The last gear of a small toy's drive is also one half of its overload clutch. Positions run along the axle, from the toy's middle plane.

- Axle: 3 mm steel. The gear turns and slides on it.
- Driving pinion: PA6, module 0.5, 10 teeth with a profile shift of +0.3, 10.1 mm from the axle, from 5 to 9.4 mm. The gear must turn three times slower.
- The pinion's own wheel, 14.7 mm across, turns between 2.6 and 5 mm.
- Clutch dog: PA6, fixed on the axle, its face at 9.2 mm. Six teeth point at the gear, 0.6 mm high, between radii of 3.2 and 5.2 mm, with flanks of 53° and 25°.
- Spring: 4.4 mm across, ending at 1.5 mm, pushes the gear onto the dog with 4 N.
- The clutch slips at up to 55 mN m; the axle makes 115 rpm, greased.
- One per toy, 100,000 a year.

Three times slower than 10 teeth means 30, module 0.5, with a shift of -0.3 to match the pinion. The teeth are 3 mm wide, from 6.2 to 9.2 mm. At 55 mN m they carry 55 / 7.5 = 7.3 N. The shift leaves them only 0.77 mm thick at the root, and a load at the tip acts 1.04 mm above it, so they bend with 6 x 7.3 x 1.04 / (3 x 0.77²) = 26 MPa. Acetal yields at about 65 MPa, so it still suits. But acetal starts to crack at sharp corners, so the roots have a radius of 0.15 mm, which the sum leaves out. The pinion's tips stay over 0.25 mm off the roots, so there is room for it. Acetal also runs well against the PA6 of pinion and dog.

Six recesses in the face take the dog's teeth with 0.06 mm of play. When the clutch slips, the gear moves back 0.6 mm. It has 1.2 mm before it would meet the pinion's wheel.

The spring sits beyond that wheel, so a hub reaches to it. The wheel's rim comes within 10.1 - 7.35 = 2.75 mm of the axis, so the hub is only 4.9 mm across and clears it by 0.3 mm. The bore is 3.12 mm near the dog and narrows by its draft to 3.05 mm at the spring's end, still free on the axle.

It is injection moulded. A ring gate on the hub would feed the 3 mm thick disc through a wall of 0.9 mm, which freezes first and leaves voids in the disc. So three pin gates, evenly spaced between hub and teeth, feed the disc from its back and keep it nearly round. They are 1.5 mm across, half the disc's thickness, since thinner ones would also freeze too soon. Their stubs may stand up 0.2 mm, which still clears the pinion's wheel when the clutch slips.

The model, in CadQuery:

```python
"""Output gear. Free on the axle."""

import math
import cadquery as cq

AXLE_D = 3
RUN_BORE = AXLE_D + 0.12
MODULE = 0.5
SHIFT = 0.3
OUTPUT_TEETH = 30
ROOT_R = 0.15  # at the teeth's roots, where acetal would crack from a sharp corner
OUTPUT_Y = (6.2, 9.2)
CLUTCH_TEETH, CLUTCH_TOOTH_H, CLUTCH_TOOTH_TIP, CLUTCH_R, CLUTCH_FLANKS = 6, 0.6, 0.5, (3.2, 5.2), (53, 25)  # degrees: driving forward, and overrunning or in reverse
CLUTCH_SPRING_Y = (-6.25, 1.5)
OUTPUT_HUB_D = 4.8


def polar(r, degrees):
    return r * math.cos(math.radians(degrees)), r * math.sin(math.radians(degrees))


def slope(depth, degrees):
    return abs(depth) * math.tan(math.radians(degrees))


def turned(points):
    """A solid of revolution about the z axis, from (radius, z) points."""
    return cq.Workplane("XZ").polyline(points).close().revolve(360, (0, 0), (0, 1))


def toothed(teeth, shift, z0, z1):
    """Involute teeth of 20 degrees with rounded roots, one of them on +x, thinned by 0.04."""
    pitch, angle = MODULE * teeth / 2, math.radians(20)
    base, root, tip = pitch * math.cos(angle), pitch + MODULE * (shift - 1.25), pitch + MODULE * (shift + (0.9 if teeth < 17 else 1))
    involute = lambda a: math.tan(a) - a
    half = lambda r: math.degrees((MODULE * (math.pi / 2 + 2 * shift * math.tan(angle)) - 0.04) / (2 * pitch) + involute(angle) - involute(math.acos(min(base / r, 1))))
    radii = (base, base + 0.45 * (tip - base), tip)
    profile = cq.Workplane("XY", origin=(0, 0, z0)).moveTo(*polar(root, -half(base)))
    for k in range(teeth):
        at = 360 * k / teeth
        up, down = [polar(r, at - half(r)) for r in radii], [polar(r, at + half(r)) for r in radii[::-1]]
        profile = (
            profile.lineTo(*up[0])
            .threePointArc(up[1], up[2])
            .lineTo(*down[0])
            .threePointArc(down[1], down[2])
            .lineTo(*polar(root, at + half(base)))
        )
        if k < teeth - 1:
            profile = profile.lineTo(*polar(root, at + 360 / teeth - half(base)))
    return (
        profile.close()
        .extrude(z1 - z0)
        .edges("|Z")
        .filter(lambda e: math.hypot(e.Center().x, e.Center().y) < root + 0.01)
        .fillet(ROOT_R)
    )


def clutch_tooth(play=0):
    """On +x, pointing into the output gear. Its steep flank drives forward and slips at up to 55 mN m; its ramp drives in reverse and slips at about 17, which lets the toy be towed."""
    steep, ramp = (CLUTCH_TOOTH_H / slope(1, flank) for flank in CLUTCH_FLANKS)
    lead, face = (steep + CLUTCH_TOOTH_TIP + ramp) / 2, OUTPUT_Y[1]
    section = [(-lead - play, face), (lead + play, face), (lead - steep + play / 2, face - CLUTCH_TOOTH_H - play), (ramp - lead, face - CLUTCH_TOOTH_H - play)]
    r0, r1 = CLUTCH_R[0] - 3 * play, CLUTCH_R[1] + 3 * play
    return cq.Workplane("YZ", origin=(r0, 0, 0)).polyline(section).close().extrude(r1 - r0)


end, (bottom, top) = CLUTCH_SPRING_Y[1], OUTPUT_Y

hub_r = (OUTPUT_HUB_D + 0.1) / 2
hub = turned([(0, end), (hub_r - slope(bottom - end, 0.6), end), (hub_r, bottom), (0, bottom)])
gear = toothed(OUTPUT_TEETH, -SHIFT, *OUTPUT_Y).union(hub)

for k in range(CLUTCH_TEETH):
    gear = gear.cut(clutch_tooth(0.06).rotate((0, 0, 0), (0, 0, 1), 360 * k / CLUTCH_TEETH))

bore_r, lead = RUN_BORE / 2, 0.3
neck = top - lead
bore = turned([(0, end), (bore_r - slope(neck - end, 0.27), end), (bore_r, neck), (bore_r + lead, top), (0, top)])  # its draft leaves 3.05 at the spring's end
gear = gear.cut(bore)

result = gear
```
